Job: hold a rubber buffer on the side of a robot's forearm, where a beam of the upper arm runs into it at the end of the elbow's travel. There is one at each end of travel, so 600 a year.

The forearm's side is flat aluminium casting with 21 mm of solid metal under the surface, which we can machine as you like. The buffer lies parallel to that surface, its axis 30 mm above it. Its steel foot is 50 mm wide and 35 mm high, and one M8 screw in the middle holds it. The buffer is 35 mm long, and the beam comes from its free end. The beam's inner face passes 11 mm above the forearm's surface, so whatever lies ahead of the buffer must stay below that.

The blow is 30 kN along the buffer's axis. After it, the bracket must still be straight and tight. Oil mist; painted surroundings.

The blow tries to shear the bracket off and to tip it backward. Screws alone shouldn't take the shear, so the bracket sits 7 mm deep in a milled pocket, whose end wall takes the 30 kN.

Against tipping, the foot runs forward under the buffer and beyond it. The lever is 33.5 mm, so the moment is 1,005 N m. Two M10 screws near the toe, 72 mm from the heel, hold it with 7 kN each. Their counterbores are 9.5 mm deep, and the toe lies ahead of the buffer, so a key reaches them. The foot stands 8 mm above the forearm's surface and the screw heads 8.5 mm, so the beam clears them by 2.5 mm.

The foot is 85 × 50 × 15 mm, the upright 20 mm thick. Where they meet, the foot carries 14 kN × 52 mm, or about 390 MPa. That is too near the yield of plain carbon steel, so I mill the bracket from tempered 42CrMo4 and blacken it. A sharp inside corner there would more than double the stress locally, past this steel's yield of about 650 MPa, and a crack could start. So the corner has a 3 mm radius, which keeps the rise to about 1.5 times, or 585 MPa. The buffer begins 4.5 mm above the foot, so it clears the radius by 1.5 mm. The M8 thread goes through the upright.

CAD program (CadQuery, mm):

```python
"""Stop bracket."""

import cadquery as cq

CLEARANCE = {3: 3.4, 4: 4.5, 5: 5.5, 6: 6.6, 8: 9, 10: 11, 12: 13.5, 14: 15.5, 16: 17.5, 20: 22}
COUNTERBORE = {4: 8, 5: 10, 6: 11, 8: 15, 10: 18, 12: 20, 16: 26}
BUFFER_SIZE = (50, 35)
BRACKET_TAIL = 65
BRACKET_HEAD = 20
BRACKET_PLATE = 15
BRACKET_SUNK = 9.5
BRACKET_FILLET = 3  # between foot and upright, where the blow pulls hardest; the buffer begins 4.5 above the foot
BRACKET_FLOOR = 79
ELBOW_BUFFER_Z = 116

BRACKET_SCREWS = [(BRACKET_TAIL - 13, y) for y in (-12, 12)]


def make_stop_bracket():
    """Holds the buffer out where a beam of the upper arm meets it; the pocket in the forearm takes the blow.

    z counts from the forearm's middle: its surface is at 86, the pocket's floor at 79. The buffer sits on the face at x = 0 and points to +X.
    """
    plate, top = BRACKET_FLOOR + BRACKET_PLATE, ELBOW_BUFFER_Z + BUFFER_SIZE[1] / 2
    above_foot = cq.Workplane("XY", origin=(0, 0, plate)).box(
        BRACKET_TAIL, 2 * BUFFER_SIZE[0], top - plate, centered=(False, True, False)
    )
    return (
        cq.Workplane("XY", origin=(-BRACKET_HEAD, 0, BRACKET_FLOOR))
        .box(BRACKET_TAIL + BRACKET_HEAD, BUFFER_SIZE[0], top - BRACKET_FLOOR, centered=(False, True, False))
        .edges("|Z")
        .fillet(7)
        .cut(above_foot)
        .edges(cq.selectors.NearestToPointSelector((0, 0, plate)))
        .fillet(BRACKET_FILLET)
        # Clearance holes, counterbored
        .copyWorkplane(cq.Workplane("XY", origin=(0, 0, plate)))
        .pushPoints(BRACKET_SCREWS)
        .cboreHole(CLEARANCE[10], COUNTERBORE[10], BRACKET_SUNK)
        # Tapped hole at the major diameter
        .copyWorkplane(cq.Workplane("YZ", origin=(0, 0, ELBOW_BUFFER_Z)))
        .pushPoints([(0, 0)])
        .hole(8, BRACKET_HEAD)
    )


result = make_stop_bracket()
```
